- **Job:** the fixed track for one row of 3 mm balls, on which the carriage of a linear axis runs.
- **Datum:** the base's centre plane and its mounting face.
- **Balls:** centres 11.2 mm from the centre plane, 9.5 mm up. The carriage's own track ends at 10.8 mm.
- **Base:** aluminium, 438 mm long. Its channel wall starts at 12 mm from the centre plane, and bolt threads begin at 16 mm.
- **Ends:** blocks close both ends and must seat on the base alone. 
- **Behind the balls:** a scoop 1 mm thick and a 0.5 mm wire travel with the carriage, reaching 13.8 mm from the centre plane.
- **Load:** about 125 N on the worst ball, up, down or sideways, with 2 µm of preload at each contact. The carriage is fed in from an end with its balls in place.
- **Number:** 2,400 a year.

Point contact at about 2,200 MPa (an estimate) rules out aluminium, so the track is a 100Cr6 bar, milled, hardened and ground.

The bar is 6 mm high and 3.6 mm thick. It is pressed into a seat 0.02 mm tighter, and 0.4 mm chamfers on its back lead it in. Its face stands at 11.6 mm, which leaves 0.8 mm to the carriage's track.

One row must carry load every way, so the groove is a gothic arch of 1.56 mm radius, 0.52 of the ball's diameter, touching at 50° on both flanks. The final arch is ground with both bars in the base, because loose bars could not keep 2 µm of preload.

A relief 1.5 mm wide and 2.4 mm deep gives the wire 0.2 mm behind it and leaves 1.2 mm of steel.

The length is 436 mm: 1 mm free at each end covers the 0.1%, or 0.44 mm, that hardening can add. Each end flares to 3.8 mm over 2 mm to lead the balls in.

The model, in FreeCAD:

```python
"""Rail.

z = 0 is the bar's back, 15.2 mm from the base's centre plane, and z runs towards that plane.
y = 0 is the height of the balls' centres, 9.5 mm above the mounting face; x = 0 is the middle of the length.
"""

import math
import FreeCAD as App
import Part
from FreeCAD import Vector

LEAD_IN = 0.4
BASE_L = 438
BALL_D = 3
PRELOAD = 0.002
ARCH_R, CONTACT_ANGLE = 0.52 * BALL_D, 50  # gothic arch; the angle counts from its root
ARCH_SHIFT = ARCH_R - BALL_D / 2 + PRELOAD
ARCH_ACROSS, ARCH_OUT = ARCH_SHIFT * math.sin(math.radians(CONTACT_ANGLE)), ARCH_SHIFT * math.cos(math.radians(CONTACT_ANGLE))
TRACK_GAP = 0.8
TRACK_R = 0.3
RELIEF_W = 1.5
RAIL_L = BASE_L - 2  # its sawn ends stay clear of both blocks, although it grows in hardening
RAIL_H, RAIL_T, RAIL_RELIEF, RAIL_MOUTH = 6, 3.6, 2.4, (3.8, 2)  # scoops and wire run in the relief; the mouth (across, long) leads the carriage in


def both(half):
    """A whole section from its +y half."""
    return [*half, *((-y, z) for y, z in reversed(half))]


length = RAIL_L
height = RAIL_H
thickness = RAIL_T
relief = RAIL_RELIEF
mouth = RAIL_MOUTH

ball_z, (mouth_d, mouth_l) = thickness + TRACK_GAP / 2, mouth
start, along = -length / 2, Vector(1, 0, 0)

points = [Vector(start, y, z) for y, z in both([(height / 2 - LEAD_IN, 0), (height / 2, LEAD_IN), (height / 2, thickness)])]
track = Part.Face(Part.makePolygon(points + points[:1])).extrude(along * length)
corners = [
    e for e in track.Edges
    if abs(e.CenterOfMass.x) < 0.01
    and abs(abs(e.CenterOfMass.y) - height / 2) < 0.01
    and abs(e.CenterOfMass.z - thickness) < 0.01
]
track = track.makeFillet(TRACK_R, corners)

arch = Part.makeCylinder(ARCH_R, length, Vector(start, -ARCH_ACROSS, ball_z + ARCH_OUT), along).common(
    Part.makeCylinder(ARCH_R, length, Vector(start, ARCH_ACROSS, ball_z + ARCH_OUT), along)
)
track = track.cut(arch)

side, bottom, top = RELIEF_W / 2, thickness - relief, thickness + relief
a = Vector(start, side, top)
b = Vector(start, side, bottom + side)
c = Vector(start, -side, bottom + side)
d = Vector(start, -side, top)
slot = Part.Wire([
    Part.LineSegment(a, b).toShape(),
    Part.Arc(b, Vector(start, 0, bottom), c).toShape(),
    Part.LineSegment(c, d).toShape(),
    Part.LineSegment(d, a).toShape(),
])
track = track.cut(Part.Face(slot).extrude(along * length))

for out in (-1, 1):
    track = track.cut(Part.makeCone(
        BALL_D / 2 - 0.01, mouth_d / 2, mouth_l,
        Vector(out * (length / 2 - mouth_l), 0, ball_z), Vector(out, 0, 0),
    ))

result = track.removeSplitter()
Part.show(result)
```
